Propeller vibration at 133 Hz must be kept from a drone's autopilot. It will ride on a small tray on four soft dampers; design the tray.

With the tray's middle as datum:
- Autopilot: 84 × 44 × 13 mm, 70 g, held by adhesive foam tape.
- Dampers: hollow silicone balls at ±47 mm across and ±20 mm fore and aft, 0.8 N/mm each. They snap in by a 6 mm neck with a groove for 2 mm sheet.
- Two M3 cap screws, heads 5.5 mm across, hold the deck underneath at ±46 mm across, on the middle line. They must come out with the tray in place.

Tray and autopilot together should weigh under 100 g, and the tray itself must not flex. There is a compass in the aircraft, so nothing magnetic. 100 a year.

The dampers settle the thickness at 2 mm, so what is left is a sheet that is stiff, light and not magnetic. Phenolic laminate is all three. It is routed to shape with the dust drawn off, since a laser would char its edges and drive phenol and formaldehyde out of the resin.

At 108 × 54 mm the tray weighs about 16 g. With the autopilot that makes some 86 g on 3.2 N/mm, which swings at about 30 Hz. The propeller's 133 Hz is more than four times that, so only about a twentieth of its shake gets through.

Four 6 mm holes take the damper necks, with 4 mm of sheet left outside them. Two 7 mm holes stand over the deck screws and let the heads pass up through the tray; they end 0.5 mm short of the autopilot's sides. The corners have a 6 mm radius, so they don't catch leads when the deck is drawn out.

CAD program (CadQuery, mm):

```python
"""Avionics tray."""

import cadquery as cq

AVIONICS_TRAY = (108, 54, 2)
DAMPER_PITCH = (94, 40)
DAMPER_NECK = 6
DECK_SCREW_X = 46


tray = (
    cq.Workplane("XY")
    .box(*AVIONICS_TRAY, centered=(True, True, False))
    .edges("|Z")
    .fillet(6)
    .faces(">Z")
    .workplane(origin=(0, 0, 0))
    .rarray(*DAMPER_PITCH, 2, 2)
    .hole(DAMPER_NECK)
    .faces(">Z")
    .workplane(origin=(0, 0, 0))
    .pushPoints([(-DECK_SCREW_X, 0), (DECK_SCREW_X, 0)])  # the deck's screws pass here
    .hole(2 * 3.5)
)

result = tray
```
